Spring probes on each docking tool meet nine brass contacts on a robot tool changer, and this block holds and insulates them while closing the plug's housing below. From the housing's top face, with x measured from the plug's flange towards the changer, the 2.4 mm contact faces stand at z = 4.4, five at x = 12.5 and four at x = 17.5, 3.55 mm apart in each row. The housing is 21.4 × 30.6 mm, with a bay of 4 × 27 mm, 4 deep, at x = 12.8, and 1.6 mm screws that rise 4.2 mm at x = 8.2 and 17.4, y = ±12.6; the plug's 19.3 mm wide back rises 2.05 mm up to x = 3.6, and steel plates 4.5 mm wide rise 1.7 mm at y = ±12.15, from x = 1.6 to 4.1. It works in oil mist and at up to 30 V; 2,000 a year.

Nine contacts pressed in one by one could sink under the probes. I mould the block round them instead, in PBT-GF30, which insulates and stands oil.

The top is 2 mm thick, with a rib 0.8 mm deeper under the two rows, so each contact is gripped over 2.8 mm. Elsewhere the underside is hollowed for the plug's back and the steel plates.

The screws stand only 2.7 mm from the short edges. I leave the plastic solid to the full 4.4 mm around them and use a 1.35 mm pilot, which keeps about 2 mm of material on the outside. The pilot runs through to the top, where a 2.1 mm mouth, 0.4 mm deep, keeps any raised plastic below the face.

Two tongues, 1.5 mm thick and 1.5 mm high, drop into the housing's bay with 0.1 mm of play and set the position before the screws go in. The gate lies in a dimple 0.4 mm deep, so its stub cannot touch a tool.

CAD program (FreeCAD, mm):

```python
"""Contact block. The signal block's lid, moulded round the nine pads; z = 0 lies on the base."""

import math

import FreeCAD as App
import Part
from FreeCAD import Vector

EDGE = 0.3
BLOCK_L = 21.4
BLOCK_W = 30.6
BLOCK_ROUND = 2.5
BASE_H = 9.6
LID_H = 4.4
DRAFT = 1
LID_SCREW_XS, LID_SCREW_Y = (8.2, 17.4), 12.6
LID_SCREWS = [(x, side * LID_SCREW_Y) for x in LID_SCREW_XS for side in (1, -1)]
LID_MOUTH_D = 2.1
LID_MOUTH_DEPTH = 0.4
LID_PILOT_D = 1.35
GATE_X, GATE_DIMPLE_D, GATE_DIMPLE_DEPTH, GATE_D = 6.4, 2.8, 0.4, 0.9
WALL = 1.8
CORNER = 0.6
POCKET_ROUND = 1
BAY_L, BAY_W, TONGUE_T, TONGUE_H, MOULD_PLAY = 4, 27, 1.5, 1.5, 0.1
BAY_X = sum(LID_SCREW_XS) / 2
WINDOW_W = 19.8
NUT_W, NUT_H, NUT_T, NUT_Y = 4.5, 10, 2.5, 12.15
LID_T, END_WALL, LID_BAY_L, PAD_RIB_W, PAD_RIB_H = 2, 1.6, 3.9, 9.6, 0.8
PAD_D, PAD_PITCH, PAD_ROW_XS = 2.4, 3.55, (12.5, 17.5)
PAD_L, PAD_HEAD, PAD_WAIST_D, PAD_TAIL_D, PAD_TIP = 9.3, 0.8, 1.6, 1, 0.2
WAYS = [(row, (count - 1) / 2 - k) for row, count in enumerate((5, 4)) for k in range(count)]
PADS = [(PAD_ROW_XS[row], step * PAD_PITCH) for row, step in WAYS]
DSUB_Z = 6.3
BOARD_T = 1.2
BOARD_Z = DSUB_Z - BOARD_T / 2
PAD_SHANK_L = BASE_H + LID_H - BOARD_Z - BOARD_T


def outline(length, width, z, left, right):
    """A centred rectangle at height z, with corner radius left at -x and right at +x."""
    edges, corners = [], []
    for k, (sx, sy, r) in enumerate(((1, 1, right), (-1, 1, left), (-1, -1, left), (1, -1, right))):
        centre = Vector(sx * (length / 2 - r), sy * (width / 2 - r), z)
        angles = [math.radians(90 * k + a) for a in (0, 45, 90)]
        corners.append([centre + Vector(r * math.cos(a), r * math.sin(a), 0) for a in angles])
    for k, (start, middle, end) in enumerate(corners):
        if (end - start).Length > 1e-6:
            edges.append(Part.Arc(start, middle, end).toShape())
        edges.append(Part.LineSegment(end, corners[(k + 1) % 4][0]).toShape())
    return Part.Wire(edges)


def drafted(length, width, height, taper, left=0, right=0):
    """A block from z = 0 to height, up or down, that narrows by taper degrees on each side."""
    inset = abs(height) * math.tan(math.radians(taper))
    foot = outline(length, width, 0, left, right)
    end = outline(length - 2 * inset, width - 2 * inset, height, max(left - inset, 0), max(right - inset, 0))
    return Part.makeLoft([foot, end], True, True)


def round_top(solid, height, radius):
    return solid.makeFillet(radius, [e for e in solid.Edges if abs(e.CenterOfMass.z - height) < 1e-3])


def cored(length, width, depth, corner):
    """A moulded pocket that rises from z = 0, with draft and a rounded floor."""
    return round_top(drafted(length, width, depth, DRAFT, corner, corner), depth, CORNER)


def nut_slot(depth):
    """The slot of a nut plate, rising from z = 0, behind the end wall."""
    length = NUT_T + 2 * MOULD_PLAY
    slot = drafted(length, NUT_W + 2 * MOULD_PLAY, depth, DRAFT / 2)
    return slot.translated(Vector(END_WALL - MOULD_PLAY / 2 + length / 2, 0, 0))


def make_contact_pad():
    """z = 0 is the contact face. The plastic keys into its waist, and a circuit board in the housing lies on the shoulder of its tail."""
    tip = Part.makeCone(PAD_TAIL_D / 2 - PAD_TIP, PAD_TAIL_D / 2, PAD_TIP, Vector(0, 0, -PAD_L))
    tail = Part.makeCylinder(PAD_TAIL_D / 2, PAD_L - PAD_TIP, Vector(0, 0, PAD_TIP - PAD_L))
    waist = Part.makeCylinder(PAD_WAIST_D / 2, PAD_SHANK_L, Vector(0, 0, -PAD_SHANK_L))
    heads = [Part.makeCylinder(PAD_D / 2, PAD_HEAD, Vector(0, 0, z)) for z in (-PAD_HEAD, -LID_T - PAD_RIB_H)]
    return tip.multiFuse([tail, waist] + heads).removeSplitter()


def lid_outside():
    outside = drafted(BLOCK_L, BLOCK_W, LID_H, DRAFT, right=BLOCK_ROUND)
    return round_top(outside, LID_H, EDGE).translated(Vector(BLOCK_L / 2, 0, 0))


outside, pad = lid_outside(), make_contact_pad()
room = cored(2 * (BLOCK_L - WALL), WINDOW_W, LID_H - LID_T, POCKET_ROUND)
bay = cored(LID_BAY_L, BAY_W, LID_H - LID_T, POCKET_ROUND)
slot = nut_slot(DSUB_Z + NUT_H / 2 + EDGE - BASE_H)
between_tongues = cored(BAY_L, BAY_W - 2 * (TONGUE_T + EDGE), LID_H - LID_T - PAD_RIB_H, POCKET_ROUND)

block = outside.cut(room)
block = block.cut(bay.translated(Vector(END_WALL + LID_BAY_L / 2, 0, 0))).removeSplitter()
for y in (NUT_Y, -NUT_Y):
    block = block.cut(slot.translated(Vector(0, y, 0)))
block = block.cut(between_tongues.translated(Vector(BAY_X, 0, 0))).removeSplitter()

pad_rib = drafted(PAD_RIB_W, WINDOW_W + WALL, -PAD_RIB_H, DRAFT)
block = block.fuse(pad_rib.translated(Vector(sum(PAD_ROW_XS) / 2, 0, LID_H - LID_T))).removeSplitter()

# two tongues locate it in the base
tongue = drafted(BAY_L - 2 * MOULD_PLAY, TONGUE_T, -TONGUE_H, 5 * DRAFT, CORNER, CORNER)
for side in (1, -1):
    block = block.fuse(tongue.translated(Vector(BAY_X, side * ((BAY_W - TONGUE_T) / 2 - MOULD_PLAY), 0)))
block = block.removeSplitter()

for x, y in LID_SCREWS:
    block = block.cut(Part.makeCylinder(LID_PILOT_D / 2, LID_H + 2, Vector(x, y, -1)))
    block = block.cut(Part.makeCylinder(LID_MOUTH_D / 2, LID_MOUTH_DEPTH + 1, Vector(x, y, LID_H - LID_MOUTH_DEPTH)))
for x, y in PADS:
    block = block.cut(pad.translated(Vector(x, y, LID_H)))

# the gate's pip lies in a dimple
gate_floor = Vector(GATE_X, 0, LID_H - GATE_DIMPLE_DEPTH)
dimple = Part.makeCone(GATE_D, GATE_DIMPLE_D / 2, GATE_DIMPLE_DEPTH, gate_floor)
pip = Part.makeCylinder(GATE_D / 2, GATE_DIMPLE_DEPTH, gate_floor)
block = block.cut(dimple.cut(pip))

result = block.removeSplitter()
Part.show(result)
```
